Inside the corner of a welded box boom, the two side plates need support against buckling.
- Datum: centre of the bend in the boom's underside wall. Angles count from the horizontal.
- Side plates: 10 mm thick, 150 mm apart inside.
- Underside wall: outer radius 121 mm between 28° and 109°, then straight on both ways, tangent to that circle.
- Top wall: 314 mm from the datum at its nearest. Back wall: 400 mm.
- A flat diaphragm comes in from the boom's apex along 58° and ends 279 mm from the datum. It needs something to stand against.
- Load: the corner carries 7 kNm in work, and 10 kNm if the lift stalls at its relief pressure with the arm level.
- Welded in before the box is closed. 6 a year.

Stress runs round this corner, so the support follows it: an arch about the same centre as the underside's bend. Its inner radius of 270 mm leaves a band of side plate 149 mm wide between wall and arch, only 15 times the plate's thickness.

With 8 mm of S355 the outer face lies at 278 mm, so the diaphragm meets it with 1 mm to spare for the weld. The top wall stays 36 mm away.

The arch spans 190°, well past the bend on both sides. Its ends stop at least 35 mm short of the underside's straight legs, so they don't collide with those seams. It is a plain strip, 150 mm wide and about 910 long, cut by laser and rolled. It has no holes, since nothing passes through it.

The part in build123d (millimetres):

```python
"""Stiffener. The arch inside the crook of the boom.

The origin is the centre of the underside's bend, on the inner face of one side plate.
The arch is drawn from 0 to 190 degrees. In the boom it is turned back by 26, and runs from -26 to 164.
"""

from math import cos, radians, sin
from build123d import *

BOOM_W, BOOM_SIDE, BOOM_WEB = 85, 10, 8
BOOM_INNER = BOOM_W - BOOM_SIDE
ARCH_RADIUS = 270
ARCH_SPAN = 190


def polar(origin, radius, angle):
    return origin[0] + radius * cos(radians(angle)), origin[1] + radius * sin(radians(angle))


def arc_band(radius, thick, angle, first=0, second=0):
    """A strip bent about the origin from the x axis through angle, with a straight leg before and after."""
    def edge(r):
        end = polar((0, 0), r, angle)
        return (r, -first), (r, 0), polar((0, 0), r, angle / 2), end, polar(end, second, angle + 90)

    with BuildSketch() as face:
        with BuildLine():
            inner, outer = edge(radius), edge(radius + thick)
            for points in (inner, outer):
                ThreePointArc(*points[1:4])
                if first:
                    Line(*points[:2])
                if second:
                    Line(*points[3:])
            Line(inner[0], outer[0])
            Line(inner[4], outer[4])
        make_face()
    return face.sketch


with BuildPart() as arch:
    extrude(arc_band(ARCH_RADIUS, BOOM_WEB, ARCH_SPAN), 2 * BOOM_INNER)

result = arch.part
```
